We need the upright wall that closes the rear of a pallet robot's frame and ties its longitudinal walls together. x counts from the robot's middle, z from the ground.

It stands at z = 32 on the 6 mm floor plate, which has slots for two 30 mm tabs at x = ±50. Against its front face end two centre walls (x = ±92) and a cross beam (z = 112 to 117); between the outer walls there are 572 mm. A cover lies on it at z = 184.5, with M4 screws at x = ±78 and ±255, 17 mm ahead of the front face.

Behind it, a panel hangs on M5 studs at x = ±262, z = 60 and 150. It also holds two M8x1 proximity sensors at (±209, 50) and lets through a 12 mm switch shaft at (226, 138). Cables pass at x = -27 to 26, z = 74 to 94, and at x = -230 to -179, z = 150 to 163.

It carries little of the pallet's load. 400 a year, indoors.

Almost everything here fixes to one flat plane, so the wall is a single 5 mm S235 sheet, laser-cut, bent once and welded in. It spans the full 572 mm between the outer walls. Two 30 mm tabs drop into the floor plate and set its place before welding; they end 1 mm short of the plate's underside.

The top is bent forward into a 34 mm flange. That gives the cover its seat at z = 184.5, stiffens the long upper edge, and takes the four M4 threads 22 mm from the rear face, clear of the bend.

The 5 mm thickness also takes threads directly: six turns of M5 for the panel's studs and five of M8x1 for the sensors. The switch shaft gets a 16 mm hole, 2 mm clear all round. The cable openings are 70 by 40 and 70 by 24 mm with 8 mm corners, so that an edge strip can follow them. The upper one ends 11.5 mm below the flange's underside. An opening this long needs about 20 mm there, three thicknesses and the bend's radius, or the bend pulls it out of shape. So it must be milled after bending, with a 16 mm cutter, and not laser-cut with the rest.

The model, in FreeCAD:

```python
"""Rear wall, drawn upright: y is the height above the ground, and z counts forward from the rear face."""

import FreeCAD as App
import Part
from FreeCAD import Vector
import math

FLOOR_Z, FLOOR_T = 26, 6
FLOOR_TOP = FLOOR_Z + FLOOR_T
NOSE_HALF, DECK_IN, WALL_T = 95, 283, 5
WALL_BACK = 3  # the outer and centre walls stand this far back from the edges of the floor plate's cut-outs
SLOT_IN, SLOT_OUT = NOSE_HALF - WALL_BACK, DECK_IN + WALL_BACK
FORK_X = (SLOT_IN + SLOT_OUT) // 2
COVER_T = 3
COVER_TOP = 187.5
COVER_Z = COVER_TOP - COVER_T
REAR_Y = 602
TAB_L = 30
TAB_SHORT = 1
CENTRE_TABS_X = (-50, 50)
COVER_SCREWS_REAR = [(x, 585) for x in (-255, -78, 78, 255)]
PANEL_SCREWS = [(x, z) for x in (-262, 262) for z in (60, 150)]
SWITCH_AT = (226, 138)
SWITCH_SHAFT = 12
BOARD_AT = (-205, 536)
CABLE_WAYS = {"Port": ((70, 40), 8, (0, 80)),
              "Board": ((70, 24), 8, (BOARD_AT[0], 156))}  # size, corner radius, middle
HOME_SENSOR_AT = (FORK_X + 20, 50)
Y, Z = Vector(0, 1, 0), Vector(0, 0, 1)


def both(points):
    """The points and their twins on the other side."""
    return [(s * p[0], *p[1:]) for s in (1, -1) for p in points]


def cable_way(name):
    (w, h), r, (x, y) = CABLE_WAYS[name]
    box = Part.makeBox(w, h, WALL_T + 2, Vector(x - w / 2, y - h / 2, -1))
    corners = [e for e in box.Edges if e.BoundBox.ZLength > WALL_T]
    return box.makeFillet(r, corners)


def holes(d, points):
    return [Part.makeCylinder(d / 2, WALL_T + 2, Vector(x, y, -1), Z) for x, y in points]


def bores(d, depth, points, way):
    return [Part.makeCylinder(d / 2, depth, Vector(*p), way) for p in points]


def sheet(y0, bend, t, height):
    """The upright sheet from y0 up, with a flange bent forward at the top; height is the flange's outer size."""
    r = t

    def point(y, z):
        return Vector(-SLOT_OUT, y, z)

    def on_arc(radius):
        s = radius * math.sqrt(0.5)
        return point(bend + s, r + t - s)

    top = bend + r + t
    section = Part.Wire([
        Part.makeLine(point(y0, 0), point(bend, 0)),
        Part.Arc(point(bend, 0), on_arc(r + t), point(top, r + t)).toShape(),
        Part.makeLine(point(top, r + t), point(top, height)),
        Part.makeLine(point(top, height), point(top - t, height)),
        Part.makeLine(point(top - t, height), point(top - t, r + t)),
        Part.Arc(point(top - t, r + t), on_arc(r), point(bend, t)).toShape(),
        Part.makeLine(point(bend, t), point(y0, t)),
        Part.makeLine(point(y0, t), point(y0, 0)),
    ])
    return Part.Face(section).extrude(Vector(2 * SLOT_OUT, 0, 0))


def foot_tabs(places):
    y0 = FLOOR_Z + TAB_SHORT
    return [Part.makeBox(TAB_L, FLOOR_TOP - y0, WALL_T, Vector(middle - TAB_L / 2, y0, 0)) for middle in places]


bend = COVER_Z - 2 * WALL_T
wall = sheet(FLOOR_TOP, bend, WALL_T, 34)
wall = wall.multiFuse(foot_tabs(CENTRE_TABS_X)).removeSplitter()

cuts = [cable_way("Port"), cable_way("Board")]
cuts += holes(5, PANEL_SCREWS)
cuts += holes(8, both([HOME_SENSOR_AT]))
cuts += holes(SWITCH_SHAFT + 4, [SWITCH_AT])
cuts += bores(4, WALL_T + 2, [(x, COVER_Z + 1, REAR_Y + WALL_T - y) for x, y in COVER_SCREWS_REAR], -Y)

result = wall.cut(cuts)
Part.show(result)
```
